The 7.2 kg battery of a spraying drone, 172 mm wide, 236 mm long and 106 mm high, slides in from the rear onto this part and must come out by hand. Measured aft from the battery's front face and sideways from its centre line, four 10 mm posts with M5 threads hold the part at ±93 mm, 12 and 252 mm aft. A ground radar, 80 × 76 mm, hangs underneath on M3 screws put in from above at ±28 mm, 185 mm aft. Rubber strips 3 mm thick, stuck to the part, carry the battery over their 1.65 mm heads. A 32 mm strap ties the battery to the part, its middle 61 mm above the part's underside. Hard climbs with an empty tank reach 4 g, and spray gets everywhere. 600 a year.

At 4 g the battery weighs 283 N, shared by four posts, so a folded sheet is enough. It is 2 mm 5052-H32, which takes a bend of 2 mm inside radius without cracking; laser cutting makes all openings first, and anodising protects it. Upturned lips along both sides stiffen the floor between the posts and make it 216 mm wide. At the front a flap 140 mm wide stops the battery. It rises to 86 mm, above the strap's upper edge at 77 mm, so the strap can't slip over it. The rear edge stays flat for the battery to slide across; an 8.75 mm hole there takes a pressed-in M6 nut, for a thumb screw that stands up behind the battery. Two windows of 56 × 96 mm save weight ahead of the radar.

The model, in FreeCAD:

```python
"""Battery tray. Y points aft, and Y = 0 lies 20 mm aft of the battery's front face; Z = 0 is the tray's underside."""

import math

import FreeCAD as App
import Part
from FreeCAD import Vector

CLEAR = {3: 3.4, 4: 4.5, 5: 5.5, 6: 6.6}
CLINCH_D = {3: 4.2, 4: 5.4, 6: 8.75}
SHEET_T = 2
SHEET_R = 2
TRAY_W = 216
TRAY_Y = (-18, 246)
TRAY_LIP = 10
STOP_W = 140
STOP_H = 82
CAGE_POSTS = [(93, -8), (93, 232)]
KNOB_Y, TERRAIN_Y, TERRAIN_SCREW_X = 222, 165, 28
Z = Vector(0, 0, 1)


def both(points):
    """Points of the left side, and their twins on the right."""
    return [(side * x, *rest) for x, *rest in points for side in (1, -1)]


def outline(points, radius=0):
    """A face on XY through the points of a rectangle, with one corner radius or one for each corner."""
    radii = radius if isinstance(radius, list) else [radius] * len(points)
    points = [Vector(x, y, 0) for x, y in points]
    corners = []
    for i, (point, r) in enumerate(zip(points, radii)):
        back = (points[i - 1] - point).normalize()
        ahead = (points[(i + 1) % len(points)] - point).normalize()
        middle = point + (back + ahead) * (r * (1 - math.sqrt(0.5)))
        corners.append((point + back * r, middle, point + ahead * r))
    edges = []
    for i, (first, middle, last) in enumerate(corners):
        if radii[i]:
            edges.append(Part.Arc(first, middle, last).toShape())
        edges.append(Part.LineSegment(last, corners[(i + 1) % len(corners)][0]).toShape())
    return Part.Face(Part.Wire(edges))


def folded(base, flanges, t=SHEET_T):
    """Sheet metal: the base plate on XY, and flanges (start, end, profile) bent up by 90 degrees from its edges, which run anticlockwise."""
    parts = []
    for start, end, profile in flanges:
        start, end = Vector(*start, 0), Vector(*end, 0)
        along = end - start
        out, centre = along.cross(Z).normalize(), start + Z * (2 * t)
        edge = Part.Face(Part.makePolygon([start, end, end + Z * t, start + Z * t, start]))
        parts.append(edge.revolve(centre, start - end, 90))
        place = App.Placement(centre + along * 0.5 + out * t, App.Rotation(along, Z, out, "ZXY"))
        parts.append(profile.transformed(place.toMatrix()).extrude(out * t))
    return base.multiFuse(parts).removeSplitter()


def tray_sheet():
    x, (y0, y1) = TRAY_W / 2 - SHEET_T - SHEET_R, TRAY_Y
    base = Part.makeBox(2 * x, y1 - y0, SHEET_T, Vector(-x, y0, 0))
    cuts = []
    window = outline([(-28, -48), (28, -48), (28, 48), (-28, 48)], 10).extrude(Z * SHEET_T)
    for px, py in both([(42, 50)]):
        cuts.append(window.translated(Vector(px, py, 0)))
    for places, d in ((both(CAGE_POSTS), CLEAR[5]), (both([(TERRAIN_SCREW_X, TERRAIN_Y)]), CLEAR[3]), ([(0, KNOB_Y)], CLINCH_D[6])):
        for px, py in places:
            cuts.append(Part.makeCylinder(d / 2, SHEET_T, Vector(px, py, 0)))
    base = base.cut(cuts)
    flap = lambda width, height, r: outline([(-width / 2, 0), (width / 2, 0), (width / 2, height), (-width / 2, height)], [0, 0, r, r])
    lip = flap(y1 - y0, TRAY_LIP, 4)
    return base, [((x, y0), (x, y1), lip), ((-x, y1), (-x, y0), lip), ((-STOP_W / 2, y0), (STOP_W / 2, y0), flap(STOP_W, STOP_H, 8))]


result = folded(*tray_sheet())
Part.show(result)
```
